One knob design serves both ends of a microscope's focus axis. The left one also houses gears. In mm: Z outward from the hub's inner face; angles anticlockwise, seen from outside.

- Hub: 34 across, 5 thick, M2.5 threads at radius 13.5, at 100, 180 and 260 degrees.
- Gears: two, 22.5 across, centred at radius 13.2, at +30 and -30 degrees, reaching Z 19.5 and 8.6. The one at +30 turns loosely on a 2 mm pin ending at Z 24 and must stay on it.
- A 2.47 shaft runs through the centre in a bush 4.53 across, from Z 26 to 30.
- A smaller knob, 32.4 across, starts at Z 33.1.
- A collar that doesn't turn with the knob reaches Z -0.3 at most.
- Starting torque 250 N mm, with 10 N at most at the rim; 20 N there must do no harm.
- Wiped with 70% ethanol, 5 to 40 °C.
- 8,000 a year.

Two needs set the diameter. A 10 N limit at 250 N mm asks for a radius of at least 25 mm, and the gears sweep out to 13.2 + 11.3 = 24.5 mm. A 58.4 mm rim with a 2.4 mm wall clears them by about 2 mm and needs 250/29.2 = 8.6 N.

At 8,000 a year, moulded ABS gives shell, grip flutes and inner posts in one shot. The floor is 2.2 mm thick, close to the wall, so it cools evenly.

Three hollow posts stand on the hub and take long M2.5 screws. They are grouped on the side away from the gears and miss them by about 1 mm. At 20 N on the rim they share 584/13.5 = 43 N. A recess 2.5 mm deep sinks the screw heads beneath the smaller knob.

A further boss ends 0.2 mm above the loose gear and keeps it on its pin, whose tip enters a 2.2 mm hole. A central boss holds the shaft's bush.

CAD program (FreeCAD, mm):

```python
"""Coarse knob."""

import FreeCAD as App
import Part
from FreeCAD import Vector
from math import cos, radians, sin, tan

DRAFT = 0.6
FINE_MODULE = 0.4
FINE_SMALL = 11
FINE_LARGE = 55
PLANET_R, PLANETS = FINE_MODULE * (FINE_SMALL + FINE_LARGE) / 2, (30, -30)
HUB_T = 5
KNOB_FLOOR = 30
BUSH_D = 4.5
BUSH_L = 4
KNOB_SCREW_R = 13.5
KNOB_SCREWS = (100, 180, 260)
UP = Vector(0, 0, 1)
DOWN = Vector(0, 0, -1)


def polar(r, angle):
    return (r * cos(radians(angle)), r * sin(radians(angle)))


def slope(angle):
    return tan(radians(angle))


def disc(d, z0, z1, at=(0, 0), draft=0):
    """A round boss or hole, d across at z0 and narrowing by the draft toward z1."""
    base, way, h = Vector(*at, z0), UP if z1 > z0 else DOWN, abs(z1 - z0)
    if draft:
        return Part.makeCone(d / 2, d / 2 - h * slope(draft), h, base, way)
    return Part.makeCylinder(d / 2, h, base, way)


def outline(*corners):
    """A polygon; a third number rounds its corner."""
    points = [Vector(c[0], 0, c[1]) for c in corners]
    bends = []
    for i, (p, c) in enumerate(zip(points, corners)):
        if len(c) == 3 and c[2]:
            r = c[2]
            u = (points[i - 1] - p).normalize()
            v = (points[(i + 1) % len(points)] - p).normalize()
            half = u.getAngle(v) / 2
            middle = p + (u + v).normalize() * (r / sin(half) - r)
            bends.append((p + u * (r / tan(half)), middle, p + v * (r / tan(half))))
        else:
            bends.append((p,))
    edges = []
    for i, bend in enumerate(bends):
        edges.append(Part.LineSegment(bends[i - 1][-1], bend[0]).toShape())
        if len(bend) == 3:
            edges.append(Part.Arc(*bend).toShape())
    return Part.Face(Part.Wire(edges))


def turn(*profile):
    """Revolves a section of (diameter, z) corners about z."""
    return outline(*[(d / 2, *rest) for d, *rest in profile]).revolve(Vector(0, 0, 0), UP, 360)


def flutes(d0, z0, d1, z1, angles, cutter, depth):
    """Round grooves along a moulded cone."""
    run = Vector((d1 - d0) / 2, 0, z1 - z0)
    groove = Part.makeCone(cutter / 2, cutter / 2 + run.Length * slope(DRAFT), run.Length,
                           Vector((d0 + cutter) / 2 - depth, 0, z0), run)
    return [groove.rotated(Vector(0, 0, 0), UP, a) for a in angles]


floor = KNOB_FLOOR
knob = turn((58.4, 0), (57.4, 27, 1), (39, floor + 2.5, 1), (33, floor + 2.5), (32.8, floor), (BUSH_D + 0.1, floor), (BUSH_D + 0.1, floor - BUSH_L),
            (7.6, floor - BUSH_L), (7.7, floor - 2.2), (37, floor - 2.2), (38.5, floor - 0.2), (52.6, 25.6), (53.6, 0))
knob = knob.cut(flutes(58.2, 6, 57.3, 28.5, range(0, 360, 18), 5, 0.8))

screws = [polar(KNOB_SCREW_R, a) for a in KNOB_SCREWS]
planet = polar(PLANET_R, PLANETS[0])
bosses = [disc(6, floor - 1, HUB_T, at, DRAFT) for at in screws]
bosses.append(disc(5, floor - 1, 19.7, planet, 1))  # keeps the planet gear on its pin
holes = [disc(3.2, floor, HUB_T, at, 0.5) for at in screws]
holes.append(disc(2.2, 19.7, 26.5, planet))
knob = knob.multiFuse(bosses).cut(holes).removeSplitter()

result = knob
Part.show(result)
```
